Please design the beam that carries the load axles of a rail trolley for one rider. Beams work in facing pairs, 56 mm apart, and a 20 mm axle crosses both near each end. One part should serve both places in a pair.

From the beam's middle:
- Bearings 6004 (42 × 12 mm) sit on the centreline, 86 mm each way. The pair must hold the axle endways by their outer rings.
- Two end plates, 8 mm thick, have their inner faces 33.75 mm each way. Their slots will be cut to suit you.
- Two spacer blocks lie between the plates. They have M5 threads 13 and 26 mm each way and a 5 mm dowel at the middle, 7 mm proud, all 27.5 mm either side of the centreline.

The worst bearing load is 4.4 kN, across the beam in its own plane. Each end takes a bumper on two M6 screws. It works outdoors. We need 160 a year.

The bearing seats must line up and resist 4.4 kN, so I mill the beam from 6061-T6 plate and bore both seats in one set-up. It is anodised for outdoor use.

A thickness of 13 mm gives a seat 12 deep and a 1 mm lip, bored 37 so that it touches only the outer ring. Turned over, the second beam of a pair has its lip facing the first, and together they hold the axle both ways.

The width of 53 leaves 5.5 mm beside each seat. At the end plate's outer face, 4.4 kN × 44 mm = 194 N m gives 32 MPa. Between the plates the beam widens to 66 to take the screws and dowels at 27.5. Round reliefs let its shoulders seat on the plates. The dowel holes are blind, 8 deep.

For the bumpers, two 6.6 mm holes in each end, 35 apart, lead to windows of 10.5 × 16 that hold M6 nuts.

CAD program (FreeCAD, mm):

```python
"""Beam. Outer and inner beam are one piece, turned so that the lips of their bearing seats face each other."""

import math
import FreeCAD as App
import Part
from FreeCAD import Vector

CLEAR = {4: 4.5, 5: 5.5, 6: 6.6, 8: 9}
SCREW = 5  # all button heads are M5; those in tapped holes take thread locker and 4 N m
LEAD_IN = 0.5
RELIEF_D = 4.4
LOAD_BEARING = (20, 42, 12, 27)  # ISO 15, 6004
SLIDE_PLAY = 0.02
LOAD_SEAT_D = LOAD_BEARING[1] + SLIDE_PLAY
LOAD_Y = 86
TUBE_EDGE = 0.3
BODY_L = 67.5  # clear between the end plates
BEAM_L, BEAM_W, BEAM_T = 286, 53, 13
BEAM_MID_W = 66
LIP_D = 37
BEAM_SCREW_A = 27.5
BEAM_SCREW_Y = (-26, -13, 13, 26)
WINDOW_W, WINDOW_L, WINDOW_A, WINDOW_END = 10.5, 16, 17.5, 10
WINDOW_R = 1.5
DOWEL_D = 5
DOWEL_IN_BEAM = 8
REAM_STOCK, REAM_RUN_OUT = 0.2, 1.5
BOLT = 6
DOWN = Vector(0, 0, -1)


def both(points):
    """These points and their mirror images."""
    return [(side * x, y) for side in (1, -1) for x, y in points]


def blind_hole(d, depth, drill, drill_depth):
    """Down from z = 0: the tapped or reamed length, the drill's hole below it and the drill's point."""
    point = drill / 2 / math.tan(math.radians(59))
    return Part.makeCylinder(d / 2, depth, Vector(0, 0, 0), DOWN).multiFuse([
        Part.makeCylinder(drill / 2, drill_depth - depth, Vector(0, 0, -depth), DOWN),
        Part.makeCone(drill / 2, 0, point, Vector(0, 0, -drill_depth), DOWN),
    ])


def dowel_hole(d, depth):
    return blind_hole(d, depth, DOWEL_D - REAM_STOCK, depth + REAM_RUN_OUT)


BEAM_SCREWS = [(y, side * BEAM_SCREW_A) for side in (-1, 1) for y in BEAM_SCREW_Y]
BEAM_DOWELS = [(0, side * BEAM_SCREW_A) for side in (1, -1)]
BEAM_SEATS = both([(LOAD_Y, 0)])
BEAM_WINDOWS = both([(BEAM_L / 2 - WINDOW_END - WINDOW_L / 2, side * WINDOW_A) for side in (-1, 1)])

end_x, end_y = BEAM_L / 2, BEAM_W / 2
mid_x, mid_y = BODY_L / 2, BEAM_MID_W / 2
relief_x, relief_y = mid_x - RELIEF_D / 2, end_y + RELIEF_D / 2
relief_top = end_y + RELIEF_D
outline = []
for s in (1, -1):  # each half runs from one end of the beam to the other
    p = [Vector(s * x, s * y, 0) for x, y in [
        (end_x, -end_y), (end_x, end_y), (mid_x, end_y), (relief_x, relief_y), (mid_x, relief_top), (mid_x, mid_y),
        (-mid_x, mid_y), (-mid_x, relief_top), (-relief_x, relief_y), (-mid_x, end_y), (-end_x, end_y),
    ]]
    outline += [
        Part.LineSegment(p[0], p[1]),
        Part.LineSegment(p[1], p[2]),
        Part.Arc(p[2], p[3], p[4]),  # lets the shoulders seat
        Part.LineSegment(p[4], p[5]),
        Part.LineSegment(p[5], p[6]),
        Part.LineSegment(p[6], p[7]),
        Part.Arc(p[7], p[8], p[9]),
        Part.LineSegment(p[9], p[10]),
    ]
wire = Part.Wire([curve.toShape() for curve in outline])
beam = Part.Face(wire).extrude(Vector(0, 0, -BEAM_T))

cuts = []
for x, y in BEAM_WINDOWS:
    window = Part.makeBox(WINDOW_L, WINDOW_W, BEAM_T, Vector(x - WINDOW_L / 2, y - WINDOW_W / 2, -BEAM_T))
    upright = [e for e in window.Edges if e.BoundBox.ZLength > BEAM_T / 2]
    cuts.append(window.makeFillet(WINDOW_R, upright))  # nut windows for a bumper
beam = beam.cut(cuts)

for x, y in BEAM_SEATS:
    top = Vector(x, y, 0)
    beam = beam.cut(Part.makeCylinder(LOAD_SEAT_D / 2, LOAD_BEARING[2], top, DOWN))
    beam = beam.cut(Part.makeCylinder(LIP_D / 2, BEAM_T, top, DOWN))
    beam = beam.cut(Part.makeCone(LOAD_SEAT_D / 2 + LEAD_IN, LOAD_SEAT_D / 2, LEAD_IN, top, DOWN))

beam = beam.cut([Part.makeCylinder(CLEAR[SCREW] / 2, BEAM_T, Vector(x, y, 0), DOWN) for x, y in BEAM_SCREWS])

for x, y in BEAM_DOWELS:
    bottom = Vector(x, y, -BEAM_T)
    hole = dowel_hole(DOWEL_D + SLIDE_PLAY, DOWEL_IN_BEAM)  # blind
    hole.Placement = App.Placement(bottom, App.Rotation(Vector(1, 0, 0), 180))
    beam = beam.cut(hole)
    hole_r = (DOWEL_D + SLIDE_PLAY) / 2
    beam = beam.cut(Part.makeCone(hole_r + TUBE_EDGE, hole_r, TUBE_EDGE, bottom))

for end in (-1, 1):
    for side in (-1, 1):
        start = Vector(end * BEAM_L / 2, side * WINDOW_A, -BEAM_T / 2)
        beam = beam.cut(Part.makeCylinder(CLEAR[BOLT] / 2, WINDOW_END + WINDOW_R, start, Vector(-end, 0, 0)))

result = beam
Part.show(result)
```
